The front half of a small drone's camera housing holds the lens module and lets a finger tilt it from level to straight down. Datum: the tilt axis, along x, with the level camera looking toward −y. Two cheeks stand at x ±11.6, with 5.7 mm bores reaching x 13.9 on the left and x −12.75 on the right; a 4 x 1 mm O-ring at x 12.8 gives friction. Beyond the left bore, one stop faces forward at y 0 from z 3.2 up, and another faces up at z −2.6, from y −2.8 to −7.1. The body's underside is 10.5 mm above the axis. The module is 8 mm square, with a 6 mm shoulder and a 4.4 mm barrel at x −5; its 1.2 mm lead leaves through the right bore. The back half joins at y 0, screwed at x 5. A face plate 17.6 x 12 x 1.2 mm covers the front. 100,000 a year.

Splitting the housing through the tilt axis lets both halves carry half of each trunnion, so neither mould needs a slide for them, and the lead is laid in rather than threaded. The material is ABS, with walls of about 1 mm.

The box is 22.6 mm wide, 0.3 mm clear of each cheek, and 15.4 mm high. It reaches 7.8 mm forward, and its bevelled front corners stay inside the 10.5 mm above the axis. The trunnions are 5.5 mm across. The left one has a groove down to 4.05 mm, so the ring stands 6.05 mm across and is squeezed by the 5.7 mm bore. The right one is bored 2.6 mm for the lead.

A flag on the left end, 2.6 mm thick and 5.2 mm high, meets one stop when level and the other after 90°. Inside, two ribs 8.2 mm apart keep the module square. The plate lies flush in a recess with 0.1 mm round it.

The model, in FreeCAD:

```python
"""Camera front."""

import math
import FreeCAD as App
import Part
from FreeCAD import Vector

THIN = 1.0
DRAFT = 1.0
PILOT_D = 1.35
BOSS_D = 3.6
WELL_FLOOR = 1.0
PILOT_DEEP = 4.8
CAMERA_W, CAMERA_H, CAMERA_FRONT, CAMERA_R, FACE_W, FACE_H, FACE_T, LENS_X = 22.6, 15.4, 7.8, 2.6, 17.6, 12.0, 1.2, -5.0
AXLE_D, AXLE_BORE, O_RING_X, FLAG_X, FLAG_T, CAMERA_SCREW_X = 5.5, 2.6, 12.8, 14.2, 2.6, 5.0  # trunnions
CHEEK_IN = 11.6

ALONG_X = Vector(1, 0, 0)
FORWARD = Vector(0, -1, 0)


def slope(degrees):
    return math.tan(math.radians(degrees))


def oblong(width, length, radius=0.0, x=0.0, z=0.0):
    return width, length, radius, x, z


def outline(plan, height, inset=0.0):
    """The wire around an oblong, moved in by inset, at height in front of the tilt axis."""
    width, length, radius, x, z = plan
    r = max(radius - inset, 0.3) if radius else 0.0
    a = width / 2 - inset - r
    b = length / 2 - inset - r
    ends = []
    for k, (i, j) in enumerate(((-1, -1), (1, -1), (1, 1), (-1, 1))):
        angles = [math.radians(180 + 90 * k + turn) for turn in (0, 45, 90)]
        ends.append([Vector(x + i * a + r * math.cos(t), -height, z + j * b + r * math.sin(t)) for t in angles])
    edges = []
    for k, points in enumerate(ends):
        if r:
            edges.append(Part.Arc(*points).toShape())
        edges.append(Part.LineSegment(points[-1], ends[(k + 1) % 4][0]).toShape())
    return Part.Wire(edges)


def stack(plan, *levels):
    """One outline lofted straight through levels (height, inset): drafted walls and bevels."""
    return Part.makeLoft([outline(plan, height, inset) for height, inset in levels], True, True)


def drafted(plan, start, end, inset=0.0, draft=DRAFT):
    """A prism that narrows from start toward end."""
    return stack(plan, (start, inset), (end, inset + abs(end - start) * slope(draft)))


def peg(x, z, start, end, d, draft=0.0):
    """A round post or hole, d across at start and wider by its draft toward end."""
    seat = Vector(x, -start, z)
    length = end - start
    if draft:
        return Part.makeCone(d / 2, d / 2 + length * slope(draft), length, seat, FORWARD)
    return Part.makeCylinder(d / 2, length, seat, FORWARD)


def pilot(x, z, mouth, end):
    """The cored hole in which a screw forms its thread."""
    return peg(x, z, mouth, end, PILOT_D, -0.8)


def axle_peg(start, end, d):
    """A round post or hole on the tilt axis."""
    return Part.makeCylinder(d / 2, end - start, Vector(start, 0, 0), ALONG_X)


def camera_axle():
    """Half of both trunnions, in front of the tilt axis, with the groove for an O-ring 4 x 1."""
    axle = axle_peg(-CHEEK_IN - 1.3, 0.6 - CAMERA_W / 2, AXLE_D).fuse(axle_peg(CAMERA_W / 2 - 0.6, FLAG_X + 1.1, AXLE_D))
    groove = axle_peg(O_RING_X - 0.65, O_RING_X + 0.65, 8).cut(axle_peg(0, 20, 4.05))
    return axle.cut(groove).common(Part.makeBox(40, 10, 20, Vector(-20, -10, -10)))


CAMERA_PLAN = oblong(CAMERA_W, CAMERA_H, CAMERA_R)

front = stack(CAMERA_PLAN, (0, 0), (CAMERA_FRONT - 1.1, 0.25), (CAMERA_FRONT - 0.3, 0.65), (CAMERA_FRONT, 1.1))
flag = Part.makeBox(1.1, FLAG_T, 5.2, Vector(FLAG_X, -FLAG_T, 0))  # the flag meets the stops in the cheek
front = front.multiFuse([camera_axle(), flag]).removeSplitter()
front = front.cut(stack(CAMERA_PLAN, (0, THIN), (CAMERA_FRONT - FACE_T - THIN, THIN + 0.25)))
front = front.cut(stack(oblong(FACE_W + 0.2, FACE_H + 0.2, 0.9), (CAMERA_FRONT - FACE_T, 0), (CAMERA_FRONT + 1, 0)))

boss = peg(CAMERA_SCREW_X, 0, -WELL_FLOOR, CAMERA_FRONT - 1.5, BOSS_D, DRAFT)
ribs = [drafted(oblong(5, THIN, 0, LENS_X, z), 3.2, CAMERA_FRONT - 1.5, 0, -0.6) for z in (-4.6, 4.6)]  # clock the module
front = front.multiFuse([boss] + ribs).removeSplitter()

front = front.cut(pilot(CAMERA_SCREW_X, 0, -WELL_FLOOR, PILOT_DEEP))
front = front.cut(peg(LENS_X, 0, 5, 9, 4.6))
front = front.cut(axle_peg(-15, -9, AXLE_BORE))

result = front.removeSplitter()
Part.show(result)
```
